- Needed: 120 a year, for the nose of a camera drone.
- Job: hold a small range sensor so that it looks level and straight ahead from a sloping wall.
- Datum: midway between the sensor's two ears, on its flat back; z up.
- Sensor: 5 g. M2 screws at x = ±15 reach 4 mm past its back. Its case is 25.5 x 18.5 mm, centred at z = -1.5; below it a plug housing narrows to 9 mm wide at z = -18.5.
- Lead: 3 mm, in a rubber bush for an 8 mm hole at x = 0, z = -13, which goes on through the wall.
- Wall: painted PC-ABS, 5.4 mm behind the datum. It leans away from the sensor by 8° as it rises, and is hollow in plan, radius about 163 mm.
- Room: a hatch notch 44 mm wide; a lip below z = -22.9.
- Rain and spray.

A level view needs an upright face, so the pad fills the wedge between sensor and wall: about 2.7 mm thick at the bottom and over 6 mm near the top. Its back follows the wall's hollow less 0.15 mm for glue. Powder-printed PA12 makes that shape directly.

The outline repeats the sensor's case and plug housing, so nothing shows round them and no ledge collects water. Only the ears are wider, at 6.5 mm, to leave 1.75 mm round each 3 mm insert hole. The hollow wall comes forward at the sides, which leaves about 4.6 mm of depth there, enough for an M2 insert 4 mm long.

The 8 mm lead hole lies inside the joint outline of plug housing and case, so the sensor covers it, and the bush seals in pad and wall together. With a 5 g sensor, strength decides nothing.

The part in CadQuery (millimetres):

```python
"""Sensor pad. Bonded to the flank behind the range sensor, to give it an upright face.
The origin is the drone's centre at the height of the seam between its shells, z is up and the sensor looks toward -y; the brief's datum lies at (0, -100, 24.5)."""

import math
import cadquery as cq

SEAM = 229.5
BOND = 0.15
FLANK, FLANK_R = 98, 160  # the four concave flanks: distance from the centre, radius
RIM = 264
FLANK_DRAFT = 8
FLANK_BLEND = 3  # from the drafted wall into the crown
LEAD_HOLE = 8
SENSOR_Y, SENSOR_Z, SENSOR_SCREW_X, SENSOR_LEAD_Z = -100, 254, 15, 241
DEPTH = 7


def flank_space():
    """The space in front of the flank, clear of the upper skin by the bond: turned about the flank's centre.
    Its profile rises from the seam as a drafted wall and blends into the crown."""
    axis = -(FLANK + FLANK_R)
    draft = math.radians(FLANK_DRAFT)
    blend = FLANK_BLEND + BOND / 2
    up = cq.Vector(math.tan(draft), 1)

    # control points of the cubic rib, as (y, z)
    foot = cq.Vector(-FLANK - BOND / math.cos(draft), 0)
    shoulder = foot + up * (RIM - SEAM + BOND)
    head = shoulder - up.normalized() * blend
    middle = (foot + head) * 0.5
    near = shoulder + cq.Vector(blend, 0)

    # the rib's first two spans, by their knots and end tangents
    knot = middle * (1 / 4) + head * (7 / 12) + shoulder * (1 / 6)
    end = (head + shoulder * 4 + near) * (1 / 6)
    return (
        cq.Workplane("YZ")
        .moveTo(axis, 0)
        .lineTo(foot.x, foot.y)
        .spline(
            [knot, end],
            tangents=[(middle - foot) * 3, (near - head) * 0.5],
            parameters=[0, 1, 2],
            scale=False,
            includeCurrent=True,
        )
        .lineTo(axis, end.y)
        .close()
        .revolve(360, (axis, 0, 0), (axis, 1, 0))
    )


# A plane across the body at the sensor, facing forward, from the middle between its ears
front = cq.Workplane("XZ", origin=(0, SENSOR_Y, SENSOR_Z - SEAM))

# The range sensor's case and its plug
case = front.center(0, -1.5).rect(25.5, 18.5).extrude(-DEPTH).edges("|Y").fillet(3.5)
plug = (
    front.polyline([(-9, -10), (-9, -12.5), (-6.3, -12.5), (-4.5, -18.5), (4.5, -18.5), (6.3, -12.5), (9, -12.5), (9, -10)])
    .close()
    .extrude(-DEPTH)
    .edges("|Y")
    .edges("<Z")
    .fillet(2)
)
ears = front.slot2D(2 * SENSOR_SCREW_X + 6.5, 6.5).extrude(-DEPTH)

screw_holes = front.pushPoints([(-SENSOR_SCREW_X, 0), (SENSOR_SCREW_X, 0)]).circle(1.5).extrude(-DEPTH)
lead_hole = front.moveTo(0, SENSOR_LEAD_Z - SENSOR_Z).circle(LEAD_HOLE / 2).extrude(-DEPTH)

result = (
    case.union(plug)
    .union(ears)
    .cut(screw_holes)
    .cut(lead_hole)
    .intersect(flank_space(), clean=False)
)
```
